- Closes the lower end of an arm's elbow bearing housing, keeping grease in and dust out.
- Datum: the housing's lower face. The housing is 160 mm across with a 109.92 mm bore (a press fit on the 110 mm bearing) and four M6 threads, 15 mm deep, on a 140 mm circle.
- Inside the bore the bearing ends 4 mm above the face.
- A turning spindle reaches 13.5 mm below the face; its locknut is 92 mm across.
- The cheeks beside the housing end 46 mm below the face; stay above that.
- It carries no load, but the arm lifts its mass.
- 60 a year.

Nothing loads this part, and its weight rides on the arm, so I turn it from aluminium bar. It weighs about 1.6 kg; the same shape in steel would be 4.7.

A pocket 102 mm wide and 20 mm deep gives the nut 5 mm all round and the spindle's end 6.5 mm below. A rim 3 mm high enters the housing's bore and centres the cap. It stops 1 mm short of the bearing. The rim is 109.8 mm across, +0/-0.1, which leaves it 0.12 to 0.22 mm of play in the bore. At 109.9 mm it would have only 0.02 mm, and ordinary turning could leave it too big to enter.

The outside matches the housing's 160 mm. The cap is 38 mm high, which leaves an 18 mm floor and keeps it 8 mm inside the cheeks.

Four holes are drilled right through and counterbored 8 mm deep from below, so the screw heads don't stand out. M6 x 40 screws then reach 10 mm into the housing.

CAD program (FreeCAD, mm):

```python
"""Elbow cap."""

import FreeCAD as App
import Part
from FreeCAD import Vector
from math import cos, radians, sin

CLEAR = {5: 5.5, 6: 6.6, 8: 9, 10: 11, 12: 13.5, 16: 17.5, 20: 22}
RIM_PLAY = 0.2  # under the bearing's 110 mm; the housing's bore is 109.92, and the rim is turned to +0/-0.1
LEAD = 0.5  # lead-in chamfer
SMALL_OUTSIDE = 110  # ISO 355 bearing
RECESS = 3
ELBOW_CIRCLE = 140
CAP_HEIGHT = 38
CAP_ROOM, CAP_FLOOR, CAP_SEAT = 102, 20, (11, 8)
ELBOW_SWIVEL_OUTSIDE = 160


def ring(circle, count, start=0):
    """Places on a bolt circle."""
    return [polar(circle / 2, start + 360 * k / count) for k in range(count)]


def polar(radius, angle):
    return radius * cos(radians(angle)), radius * sin(radians(angle))


def section(*corners):
    """A half section (radius, z) to revolve; a third number chamfers that corner."""
    points = []
    for k, corner in enumerate(corners):
        here = Vector(corner[0], 0, corner[1])
        if len(corner) > 2:
            for other in (corners[k - 1], corners[(k + 1) % len(corners)]):
                way = Vector(other[0], 0, other[1]) - here
                way.normalize()
                points.append(here + way * corner[2])
        else:
            points.append(here)
    return Part.Face(Part.makePolygon(points + [points[0]]))


def drill(shape, points, z, diameter, deep):
    """Cut holes that go up from a level z."""
    for x, y in points:
        shape = shape.cut(Part.makeCylinder(diameter / 2, deep, Vector(x, y, z)))
    return shape


CAP_SCREWS = ring(ELBOW_CIRCLE, 4, 45)

radius, pilot = ELBOW_SWIVEL_OUTSIDE / 2, (SMALL_OUTSIDE - RIM_PLAY) / 2
profile = section(
    (0, -CAP_HEIGHT),
    (radius, -CAP_HEIGHT, 2),
    (radius, 0, 1.5),
    (pilot, 0),
    (pilot, RECESS, LEAD),
    (CAP_ROOM / 2, RECESS, LEAD),
    (CAP_ROOM / 2, -CAP_FLOOR),
    (0, -CAP_FLOOR),
)
cap = profile.revolve(Vector(0, 0, 0), Vector(0, 0, 1), 360)
cap = drill(cap, CAP_SCREWS, -CAP_HEIGHT, CLEAR[6], CAP_HEIGHT)
cap = drill(cap, CAP_SCREWS, -CAP_HEIGHT, *CAP_SEAT)

result = cap
Part.show(result)
```
